In a drawer latch, two flat steel levers hook into each other tip to tip. Each turns on its own stud, and both studs are the same. Datum: the pad on which the lever lies.
- The lever is 2.28 mm thick with a 6.3 mm hole and must swing freely.
- The pad is 9 mm across, pressed up from 1.52 mm sheet, with a 4.2 mm hole. The hollow beneath is 9 across and 3 deep, and nothing may stick out of it.
- The lever's tip, 24 mm from the axis, may lift 0.8 mm at most, or the tips lose their hold.
- Worst side load is 220 N, when someone pulls on the shut drawer.
- A moving part passes 4.5 mm above the pad.
- A tension spring, 5 mm across, joins the two levers, with its axis 5 mm above the pad. As the drawer opens, that axis comes within 7.4 mm of one stud's axis, seen from above.
- Greased, dry, 550,000 openings. Two per latch, so 100,000 a year.

What governs this stud is how far the lever can tilt. The shoulder is 2.53 mm long, which leaves the lever 0.25 mm of play, and the head is made 10 mm across. Rocking between the pad's edge and the head's, the tip lifts 0.25 × (24 + 4.5) / (5 + 4.5) = 0.75 mm, within the 0.8 mm. The head is 1.2 mm thick and ends 3.7 mm above the pad, under the part that passes.

A 12 mm head would hold the tip to about 0.7 mm, but it fouls the spring: as the drawer opens, its rounded edge comes within 2.05 mm of the spring's axis, 0.45 mm too near for a spring 5 mm across. The 10 mm head clears the spring by 0.3 mm.

The shoulder is 6 mm across for the 6.3 mm hole. Below it a 4 mm tail goes through the sheet and is upset to 6 mm wide and 1 mm high, well inside the hollow. At 220 N, 1.4 mm above the pad, the tail bends at about 50 MPa.

Cold heading makes the whole shape from soft C10C wire with no cutting, and soft steel rivets cleanly. Zinc plating is enough for dry air.

The model, in OpenSCAD:

```openscad
// Latch stud.

$fn = 96;

T_PLATE = 1.52;
T_LEVER = 2.28;
LEVER_PLAY = 0.25;
STUD_D = 6;
STUD_TAIL = 4;
HEAD_D = 10;  // a 12 mm head would foul the spring
HEAD_H = 1.2;
HEAD_FILLET = 0.4;

// Half section of a disc standing on y = 0, its top edge rounded to radius r.
module rounded_half(d, h, r) {
    hull() {
        square([d / 2, h - r]);
        square([d / 2 - r, h]);
        translate([d / 2 - r, h - r]) circle(r);
    }
}

// Its shoulder stands on z = 0; the tail is upset to 1.5 diameters under the sheet.
module rivet(d, length, head_d, head_h, tail_d, sheet) {
    upset_d = 1.5 * tail_d;
    upset_h = tail_d / 4;

    rotate_extrude() {
        square([d / 2, length]);
        translate([0, length]) rounded_half(head_d, head_h, HEAD_FILLET);
        translate([0, -sheet]) square([tail_d / 2, sheet]);
        translate([0, -sheet - upset_h]) square([upset_d / 2, upset_h]);
    }
}

rivet(
    d = STUD_D,
    length = T_LEVER + LEVER_PLAY,
    head_d = HEAD_D,
    head_h = HEAD_H,
    tail_d = STUD_TAIL,
    sheet = T_PLATE
);
```
